This is the fixed pin that carries the rear track wheel of a washing robot. All distances run outward from the outer face of the robot's sealed tub.

- An 8 mm aluminium plate lies against the tub, with a 12 mm hole for the pin. Behind it the tub's 2 mm wall has a 9 mm hole, which must stay watertight.
- A sleeve with a 15 mm bore sits on the pin from 12 to 83 mm. It is turned by hand to set the track, then clamped endwise from outside. A 20 mm washer, 3 mm thick, is there for this.
- A shroud's wall stands 95 mm out.

At the motor's peak the track pulls with 820 N across the pin, 54 mm out. Setting the track must not disturb the joint at the tub. It works in spray and grit; 600 a year.

The pin is a cantilever with a joint at each end. I turn it from 25 mm hexagon bar in stainless 303, which machines easily and stands the wet.

A 4 mm collar of the bar's hexagon is left between plate and sleeve. It seats on the plate, gives the sleeve its stop at 12 mm, and takes a spanner while the tub's screw is tightened. That screw is an M8 from inside. The 820 N make 820 × 46 mm = 38 N m at the plate. With a clamp of only 38 / 0.0125 = 3 kN the collar would be about to tip over its edge, so the M8 is tightened to 10 N m, which gives about 10 / (0.2 × 0.008) = 6 kN, twice that. Keeping the collar's whole face shut would take about 10 kN, or 245 MPa on the narrow ring of aluminium wall between the plate's hole and the seal's rim, which is too much for it. So at the motor's peak the collar's far edge still lifts by a hair, while the screw and its seal stay clamped. The 12 mm hole is smaller than the screw's 14 mm bonded seal, so the plate backs the thin wall there.

The journal is 14.94 mm, free to turn in the sleeve. At the collar, with the M8 thread inside, it sees about 115 MPa. It ends at 82.5 mm, 0.5 mm short of the sleeve, so the washer and an M6 screw clamp the sleeve and not the pin.

CAD program (CadQuery, mm):

```python
"""Idler axle."""

import math

import cadquery as cq

LEAD = 0.5  # lead-in chamfer
COARSE = {3: 0.5, 4: 0.7, 5: 0.8, 6: 1.0, 8: 1.25}
TUB_HALF = 167
WHEEL_WIDTH = 52
WHEEL_Y = 195
ECCENTRIC_BORE = 15
AXLE_HEX, AXLE_COLLAR, ECCENTRIC_NOSE = 25, 12, 3
PLATE_T = 8
WHEEL_SEAT = WHEEL_Y - TUB_HALF  # along the axles, from the tub's side
IDLER_SPIGOT = 12  # smaller than the axle screw's bonded seal, so that the side plate backs the tub's wall under it


def turned(points):
    """A turned piece from the (diameter, z) corners of its half section, revolved about z."""
    return cq.Workplane("XZ").polyline([(d / 2, z) for d, z in points]).close().revolve(360, (0, 0, 0), (0, 1, 0))


def pilot_depth(d, depth):
    """How deep the tap drill goes for a blind thread."""
    return depth + round(3 * COARSE[d])


def tapped(body, d, depth, face):
    """A blind thread with its tap drill, on the axis of an end face."""
    body = body.faces(face).workplane(origin=(0, 0, 0)).hole(d, depth)
    return body.faces(face).workplane(origin=(0, 0, 0)).hole(d - COARSE[d], pilot_depth(d, depth))


ECCENTRIC_END = WHEEL_SEAT + WHEEL_WIDTH + ECCENTRIC_NOSE


def make_idler_axle():
    """A fixed pin in the side plate, on which the eccentric turns; the screw in the tub is never undone in service."""
    spigot, journal, end = IDLER_SPIGOT - 0.08, ECCENTRIC_BORE - 0.06, ECCENTRIC_END - LEAD
    axle = turned([(0, LEAD), (spigot - 2 * LEAD, LEAD), (spigot, 2 * LEAD), (spigot, PLATE_T), (journal, PLATE_T), (journal, end - LEAD),
                   (journal - 2 * LEAD, end), (0, end)])
    collar = (
        cq.Workplane("XY", origin=(0, 0, PLATE_T))
        .polygon(6, AXLE_HEX / math.cos(math.pi / 6))
        .extrude(AXLE_COLLAR - PLATE_T)
    )
    axle = axle.union(collar)
    axle = tapped(axle, 8, 15, "<Z")
    return tapped(axle, 6, 12, ">Z")


result = make_idler_axle()
```
